Heat sinks ride in windows in the flat stainless roof of a four-port module cage, and a spring is wanted along each end of the row of four, to hold them down when the ports are empty and press about 10 N on each sink's end when a module lifts it by 0.35 mm. The roof is 93.27 mm wide and the sinks are 23.23 mm apart; each has an ear at its end, 19.2 mm wide, 4 mm long and 1 mm thick, which lies on the roof, and fins 10 mm high begin where the ear ends. Beyond the ears' outer edges 14 mm of roof are free of other parts, but at the cage's mouth three shield fingers per port are cut out of it and bent down into the port. Their slots are 3 mm wide and 8 mm long and start 7.5 mm beyond the ears, one at the port's middle and one 7.5 mm to either side. The air is at up to 55 °C, and 144,000 springs are needed a year.

One spring for the whole row saves handling four small ones, so I make a strip with four tongues. It is half-hard stainless 304, 0.3 mm thick, trimmed and stepped in a progressive die.

The strip is 91.27 mm long and 4 mm wide and lies flat on the roof, where it can be spot-welded. At the cage's mouth it lies across the fingers' slots, so the spots go on the 4.5 mm of roof between them, 3.75 mm to either side of each port's middle. It starts 7.5 mm outside the ears. From it a tongue 10 mm wide runs to each sink, steps up and reaches 3.5 mm over the ear, which keeps 0.5 mm to the fins.

Free, the tongue's underside is 0.75 mm above the roof. The 1 mm ear bends it by 0.25 mm, which holds an empty port's sink still; a module makes that 0.6 mm. The 10 N, with welds 2 mm back from the tongues' roots, is an estimate still to be tested. At that force the root sees 10 x 7.5 / (10 x 0.3² / 6) = 500 MPa, and the strip yields at 760.

CAD program (CadQuery, mm):

```python
"""Sink clip. A strip on the roof, with a tongue that presses on an ear of each sink.

z = 0 is the roof's upper face; y = 0 is the middle of the sinks, 26 mm from the ears' outer edges.
"""

import math

import cadquery as cq

PORT_W = 22.88
PORT_PITCH = 23.23
CAGE_T = round(PORT_PITCH - PORT_W, 2)
CAGE_SINK_L = 44
EAR_T = 1
CLIP_T, CLIP_W, CLIP_YS, CLIP_PRELOAD = 0.3, 10, (-37.5, -33.5), 0.25


def cage_width(ports):
    return ports * PORT_PITCH + CAGE_T


def port_xs(ports):
    return [PORT_PITCH * (i - (ports - 1) / 2) for i in range(ports)]


ports = 4

root, low, high = CLIP_YS[1], CLIP_T / 2, CLIP_T / 2 + EAR_T - CLIP_PRELOAD
tip = -CAGE_SINK_L / 2 - 0.5

# Each bend's corners sit on its mitre line, this far to either side of the middle line's corner
mitre = CLIP_T / 2 * math.tan(math.atan2(high - low, 1.5) / 2)

# Sheet bent at an inside radius of one thickness
tongue = (
    cq.Workplane("YZ")
    .polyline([
        (root, low - CLIP_T / 2),
        (root + 1 + mitre, low - CLIP_T / 2),
        (root + 2.5 + mitre, high - CLIP_T / 2),
        (tip, high - CLIP_T / 2),
        (tip, high + CLIP_T / 2),
        (root + 2.5 - mitre, high + CLIP_T / 2),
        (root + 1 - mitre, low + CLIP_T / 2),
        (root, low + CLIP_T / 2),
    ])
    .close()
    .extrude(CLIP_W / 2, both=True)
)
tongue = (
    tongue.edges("|X")
    .filter(lambda e: root + 0.5 < e.Center().y < root + 3 and low < e.Center().z < high)
    .fillet(CLIP_T)
)
tongue = (
    tongue.edges("|X")
    .filter(lambda e: root + 0.5 < e.Center().y < root + 3 and not low < e.Center().z < high)
    .fillet(2 * CLIP_T)
)

clip = (
    cq.Workplane("XY")
    .box(cage_width(ports) - 2, CLIP_YS[1] - CLIP_YS[0], CLIP_T, centered=(True, False, False))
    .translate((0, CLIP_YS[0], 0))
)
for x in port_xs(ports):
    clip = clip.union(tongue.translate((x, 0, 0)))

result = clip
```
